This cover closes a debris basket in a pool robot, and the owner lifts the basket out by it. Heights count from the basket's rim, which is 332 × 62 mm outside with 5 mm corners. At 80 mm to either side of the middle, both long walls carry ledges, 22 mm wide, that stand out 1.5 mm and end 11 mm below the rim. Two filter panels stand inside against one long wall; their open faces are 7 mm from the centre line on that side, and must not tip inward. The robot's lid, when shut, lies about 31 mm above the rim over the centre line, and should keep the basket from floating up. A full, still draining basket weighs about 20 N. It is opened with wet fingers after every run. 20,000 a year, in pool water.

PP can flex thousands of times, so the latches can be part of the cover. Four of them, 20 mm wide and 1.6 mm thick, hook 1.2 mm under the ledges. Over 11.1 mm of length the strain is 1.5 × 1.6 × 1.2 / 11.1² = 2.3 %, which PP stands repeatedly. Each carries only 5 N. The square barbs don't pull off, and on a plain latch wet fingers would find only a 1 mm edge, 2.5 mm from the basket's wall. So each latch ends in a lip that stands out 5 mm, and is squeezed open between a thumb on the deck and a fingertip under the lip. On a rigid deck, PP of 1300 MPa would need 2 × 1300 × 6.8 × 1.2 / 11.1² = 172 N mm to swing a barb clear, or 40 N at 4.3 mm from the latch's middle; as the deck yields too, about 25 N will do. The mould's upper half forms the top of the lip, so the latch's back leans out toward it. In the robot the lips stay 5 mm clear of the motor box.

The barbs would normally need slides. Slits above them let blades of the mould pass down through the deck and form them. Slits as wide as the latches would all but cut them off: two webs, 0.2 mm thick at most, would join each to the deck, and they would tear. So the barbs are only 10 mm wide, in the middle of each latch, and the slits at most 10.7 mm, which leaves 4.6 mm of deck to hold the latch on either side. These strips bend to about 2 %, which PP stands too.

A 6 mm skirt surrounds the rim and stops the basket's long walls from bulging. It is notched at the latches, so they can move. A 4 mm rib under the deck stands in front of the panels and keeps them upright.

The bail in the middle is 90 mm long, with a 70 × 18 mm finger hole. The hole runs across the mould's draw, so it does need a slide. The bail ends 29.5 mm above the rim, so the shut lid holds the basket down with 1 to 2 mm of play.

CAD program (FreeCAD, mm):

```python
"""Basket cover. Its skirt holds the basket's walls in, and its latches carry the basket. The shut lid keeps both down by the bail. The basket's rim lies at z = 166, and its centre line at y = 87."""

import math
import FreeCAD as App
import Part
from FreeCAD import Vector

THIN = 2
RIB = 1.5
DRAFT = 1
FINE = 0.7  # draft on ribs, in bores and on faces that fit
SLOPE = math.tan(math.radians(DRAFT))
BASKET_X = 166
BASKET_Y = (56, 118)
BASKET_Z = (19.5, 166)
LATCH_X, LATCH_W, LATCH_L, LATCH_T = 80, 20, 11, 1.6  # the cover's four latches, on the long sides
LATCH_LEDGE, BARB = 1.5, 1.2
BARB_W, LIP = 10, 5  # width of the barb, and how far the finger lip stands out
COVER_SKIRT = 6
BAIL, BAIL_Z, FINGER_HOLE = (90, 4), 195.5, (70, 18)
PANEL = (160, 70, 22)


def both(x, y):
    """A place and its mirror image in x."""
    return [(-x, y), (x, y)]


def outline(width, length, r, x, y, z):
    """A rectangle about (x, y) at the height z; r rounds its corners."""
    a, b = width / 2, length / 2
    corners = ((1, 1), (-1, 1), (-1, -1), (1, -1))
    if not r:
        points = [Vector(x + i * a, y + j * b, z) for i, j in corners]
        return Part.makePolygon(points + points[:1])
    arcs = [
        Part.makeCircle(r, Vector(x + i * (a - r), y + j * (b - r), z), Vector(0, 0, 1), 90 * n, 90 * n + 90)
        for n, (i, j) in enumerate(corners)
    ]
    edges = []
    for arc, following in zip(arcs, arcs[1:] + arcs[:1]):
        edges += [arc, Part.makeLine(arc.Vertexes[-1].Point, following.Vertexes[0].Point)]
    return Part.Wire(edges)


def pad(size, z0, z1, at=((0, 0),), r=0, draft=DRAFT):
    """Blocks of that size at z0 that run to z1 and narrow by their draft; r rounds the upright corners."""
    inset = abs(z1 - z0) * math.tan(math.radians(draft))
    width, length = size
    blocks = []
    for x, y in at:
        start = outline(width, length, r, x, y, z0)
        end = outline(width - 2 * inset, length - 2 * inset, r - inset if r else 0, x, y, z1)
        blocks.append(Part.makeLoft([start, end], True, True))
    return blocks


def basket_draft(z):
    """How far a basket's walls have drawn in at the height z."""
    return (BASKET_Z[1] - z) * SLOPE


LATCHES = tuple(zip(BASKET_Y, (-1, 1)))  # each long wall, and its way out


def panel_front(z):
    """y of the filter panels' open face at the height z."""
    return BASKET_Y[1] - THIN - basket_draft(z) - PANEL[2]


def latch_notches():
    """The skirt of a basket's cover stands clear of its latches."""
    notches = []
    for wall, way in LATCHES:
        notches += pad((LATCH_W + 4, 6), BASKET_Z[1] - COVER_SKIRT, BASKET_Z[1], both(LATCH_X, wall + 2 * way))
    return notches


def latch_slits():
    """The room above each latch's barb, through the cover; the deck holds the latch on either side of it."""
    slits = []
    for wall, way in LATCHES:
        slits += pad((BARB_W + 0.4, LATCH_LEDGE + 0.4), BASKET_Z[1] - LATCH_L - 0.1, BASKET_Z[1] + THIN, both(LATCH_X, wall + way * (LATCH_LEDGE / 2 + 0.3)), draft=-FINE)
    return slits


(near, far), top = BASKET_Y, BASKET_Z[1]
y, deck, hook = (near + far) / 2, top + THIN, top - LATCH_L - 0.1
tip, inner = LATCH_LEDGE - BARB, LATCH_LEDGE + 0.3
back = inner + LATCH_T
edge = back + 0.2 + LIP
latch = ((inner, top), (inner + 0.2, hook - 4), (edge, hook - 4), (edge, hook - 2.5), (back + 0.2, hook - 2.2), (back, top))  # it leans out, so that its back and the lip's top draw upward
barb = ((tip, top), (tip, hook - 0.6), (inner + 0.4, hook - 4), (inner + 0.4, top))  # the slit takes away what lies above the hook

cover = pad((2 * BASKET_X + 5.2, far - near + 4.2), top - COVER_SKIRT, deck, [(0, y)], 7)[0]
cover = cover.cut(pad((2 * BASKET_X + 1.6, far - near + 0.6), top - COVER_SKIRT, top, [(0, y)], 5.2)[0])
cover = cover.fuse(pad((2 * BASKET_X - 20, RIB), top, top - 4, [(0, panel_front(top) - 0.2 - RIB / 2)])[0])  # it keeps the panels against the wall
for notch in latch_notches():
    cover = cover.cut(notch)
for wall, way in LATCHES:
    for block in pad((LATCH_W, 2 * back), top, deck, both(LATCH_X, wall)):
        cover = cover.fuse(block)
    cover = cover.removeSplitter()
    for wide, profile in ((LATCH_W, latch), (BARB_W, barb)):
        points = [Vector(-BASKET_X, wall + way * out, z) for out, z in profile]
        bar = Part.Face(Part.makePolygon(points + points[:1])).extrude(Vector(2 * BASKET_X, 0, 0))
        for block in pad((wide, 20), top, hook - 4, both(LATCH_X, wall), draft=FINE):
            cover = cover.fuse(bar.common(block))
        cover = cover.removeSplitter()
for slit in latch_slits():
    cover = cover.cut(slit)
cover = cover.fuse(pad(BAIL, deck, BAIL_Z, [(0, y)], 1.5)[0])
finger_hole = pad(FINGER_HOLE, -y - BAIL[1] / 2, -y + BAIL[1] / 2, [(0, deck + THIN + FINGER_HOLE[1] / 2)], 8)[0]
cover = cover.cut(finger_hole.rotated(Vector(0, 0, 0), Vector(1, 0, 0), 90))

result = cover.removeSplitter()
Part.show(result)
```
